- First gear of a planetary drive, turned by a hollow motor shaft round a still one.
- Datum: front end of the hollow shaft, z = 0, z toward the planets.
- Hollow shaft: 25.01 mm outside, 21.5 inside, with two opposite slots 5.2 mm wide and 6 deep in its end.
- Still shaft: 20 mm, through the whole part.
- Four acetal planets on a 30 mm radius: 20 teeth, module 1.5, 20° pressure angle, toothed from z 1.2 to 9.2. Their profile lies 0.36 mm inside the standard at z 1.2 and grows outward at 0.5° with z.
- Ratio between this gear and a planet: 1 to 1.
- Room: a 32.6 mm hole round the hollow shaft, a bearing at z −9.9, a plate at z 15.4.
- 0.77 Nm, 2 at stall, 1,365 rpm, oil at 80 °C. 20,000 a year.

Each of four meshes carries 0.77/0.015/4 = 13 N, little enough for plastic. The gear is moulded in PA6-GF30, stiff in hot oil and unlike the planets' acetal.

It has 20 teeth, 9 mm long. Because the planets are thin at the motor end and thicken with z, these teeth do the opposite: 0.37 mm oversize at z 0, tapering at 0.5°. The flanks then meet along the whole face, and under load the taper gently pushes the gear back onto its keys. The larger root also leaves nearly 3 mm of wall round the bore.

Behind the teeth a socket, 25.25 mm inside and 30 outside, reaches 7 mm over the hollow shaft.  Two keys, 5 mm wide and 5.5 long, drop into the shaft's slots with 0.1 mm a side. With this play the gear can settle between its planets. The bore is 21 mm at its narrowest, 0.5 mm clear of the still shaft.

Without load, the gear can slide forward only about 1.2 mm. There the front of the socket, 15 mm in radius, meets the ends of the planets' teeth, whose tips reach in to 30 − 16 = 14 mm from the axis. The keys, 5.5 mm long, stay in their slots.

CAD program (CadQuery, mm):

```python
"""Sun gear."""

from math import acos, cos, degrees, pi, radians, sin, tan
import cadquery as cq

SHELL_L = 340
RIM_L = 11
HUB_L = 26
DRAFT = 0.6
WIDTH = SHELL_L + 2 * RIM_L
ROTOR_BEARING = 25, 37, 7, 28.8  # ISO 15, 6805
NECK_L = 18
MODULE = 1.5
TEETH = 20
FACES = 8, 12, 30  # wider from stage to stage, as the torque grows
PRESSURE_ANGLE, BACKLASH, GEAR_DRAFT = 20, 0.25, 0.5
RUN = 0.25
END_PLAY = 0.4
COLLAR = 1
CARRIER_T = 10
ANCHOR_T = 6.5
FIRST_SUN_BORE = 21
SOCKET_D = 30
SOCKET_L = 7
KEY_W = 5
KEYWAY_L = 6
STAGES, RING_TEETH = len(FACES), 3 * TEETH
STAGE_L = [COLLAR + face + END_PLAY for face in FACES]
QUILL_D = 27
ANCHOR_AT = WIDTH - HUB_L - 2 - NECK_L - ANCHOR_T
STAGE_AT = [ANCHOR_AT - sum(STAGE_L[k:]) - (STAGES - 1 - k) * CARRIER_T for k in range(STAGES)]


def polar(r, angle):
    return r * cos(radians(angle)), r * sin(radians(angle))


def lean(depth, angle=DRAFT):
    return depth * tan(radians(angle))


def around(count, first=0):
    return [first + 360 * k / count for k in range(count)]


def round_piece(*points):
    """A round piece from its (radius, z) outline."""
    return cq.Workplane("XZ").polyline(points).close().revolve(360, (0, 0, 0), (0, 1, 0))


def gear_outline(teeth, grown):
    """Involute teeth, the first on +x, grown all round by so much; for the ring gear these are its gaps."""
    ring = teeth == RING_TEETH
    addendum, dedendum, thinning = (1.15, 0.7, -BACKLASH / 2) if ring else (0.9, 1.2, BACKLASH / 2)
    pitch_r = MODULE * teeth / 2
    base_r = pitch_r * cos(radians(PRESSURE_ANGLE))
    tip_r, root_r = pitch_r + addendum * MODULE + grown, pitch_r - dedendum * MODULE + grown
    foot_r = root_r if ring else base_r
    mid_r = (foot_r + tip_r) / 2

    def involute(r):
        return tan(acos(base_r / r)) - acos(base_r / r)

    half = (pi * MODULE / 2 - thinning) / (2 * pitch_r) + involute(pitch_r) + grown / base_r
    foot, mid, tip = [degrees(half - involute(r)) for r in (foot_r, mid_r, tip_r)]
    step = 360 / teeth
    outline = cq.Workplane("XY").moveTo(*polar(foot_r, -foot))
    for a in around(teeth):
        outline = (
            outline
            .threePointArc(polar(mid_r, a - mid), polar(tip_r, a - tip))
            .threePointArc(polar(tip_r, a), polar(tip_r, a + tip))
            .threePointArc(polar(mid_r, a + mid), polar(foot_r, a + foot))
            .threePointArc(polar(root_r, a + step / 2), polar(foot_r, a + step - foot))
        )
    return outline.close().val()


def swell(station):
    """The ring gear's draft widens its gaps toward the output. The planets' teeth thicken with them and the suns' thin, so all flanks bear over the whole face."""
    return lean(station - STAGE_AT[-1], GEAR_DRAFT)


def gear_body(teeth, station, length, way=1):
    """Drafted teeth that begin at this station; way is -1 for a sun."""
    outlines = [
        gear_outline(teeth, way * swell(station + z)).translate(cq.Vector(0, 0, z))
        for z in (0, length)
    ]
    return cq.Workplane(obj=cq.Solid.makeLoft(outlines, True))


bore, socket, length = FIRST_SUN_BORE / 2, (ROTOR_BEARING[0] + RUN) / 2, COLLAR + FACES[0]
key_l = KEYWAY_L - 0.5

# two keys
keys = (
    cq.Workplane("XY")
    .rect(QUILL_D, KEY_W)
    .workplane(offset=-key_l)
    .rect(QUILL_D - 2 * lean(key_l), KEY_W - 2 * lean(key_l))
    .loft(ruled=True)
)

sun = (
    gear_body(TEETH, STAGE_AT[0], length, -1)
    .union(round_piece((socket, 0), (socket + lean(SOCKET_L), -SOCKET_L), (SOCKET_D / 2 - lean(SOCKET_L), -SOCKET_L), (SOCKET_D / 2, 0)))
    .union(keys)
    .cut(round_piece((0, -SOCKET_L), (bore + lean(SOCKET_L + length), -SOCKET_L), (bore, length), (0, length)))
)

result = sun
```
